On our exercise bike a wire inside the frame tube stretches the brake spring below it. We need the piece that leads the wire out of the tube and keeps its end terminal in line with the spring.

Measure along the spring's axis from the terminal's eye at mid travel. The eye is 8.8 mm across and reaches 5.3 mm toward the tube. Behind it a 4 mm round shank runs from 4 to 47 mm, and the whole terminal slides 10.5 mm either way. The axis meets the underside of the frame tube (50 mm outside, 46.4 mm bore, mild steel) at 58 mm, 83° to the tube's axis. Inside, the wire must leave turned through 78°, along the tube.

The wire is 1.5 mm rope in a 3 mm liner and carries up to 47 N. It comes finished and is pushed through from below, its 4 mm nipple first. Indoor use; 30,000 a year.

The piece has to be a smooth elbow that is also a slide, so I bend it from one 6 x 0.8 mm mild steel tube and weld it into the frame tube. The 4.4 mm bore lets the 4 mm nipple through and guides the 4 mm shank closely.

The mouth sits 18 mm from the eye's mid position. When the eye comes 10.5 mm closer, its rim still stops 2 mm short. The straight part is 43 mm long and ends at 61 mm. The shank's tip reaches 57.5 mm at most, so it never enters the bend. At the other end of travel 18 mm of shank are still inside.

The bend is 78° at 22 mm radius, nearly four tube diameters, which keeps the bore open and is gentle on the liner. It lies wholly inside the frame tube and brings the wire out near the tube's middle. A 1 mm straight end finishes it.

CAD program (CadQuery, mm):

```python
"""Wire guide. An elbow in the frame tube's underside: it turns the wire toward the spring, and the terminal slides in its straight end.

The origin is the middle of the mouth, 18 mm from the eye's mid position. X runs along the spring's axis into the frame tube, and the bend is drawn downward, to -Z"""

import math

import cadquery as cq

WIRE_TUBE = (6, 0.8)
WIRE_MOVES = [43, (-78, 22), 1]

diameter, wall = WIRE_TUBE
feed, (angle, radius), tail = WIRE_MOVES


def on_bend(degrees):
    """Point of the downward bend, in XZ, after this much of its turn."""
    a = math.radians(degrees)
    return feed + radius * math.sin(a), -radius * (1 - math.cos(a))


path = (
    cq.Workplane("XZ")
    .lineTo(feed, 0)
    .threePointArc(on_bend(-angle / 2), on_bend(-angle))
    .polarLine(tail, angle)
)

result = (
    cq.Workplane("YZ")
    .circle(diameter / 2)
    .circle(diameter / 2 - wall)
    .sweep(path)
)
```
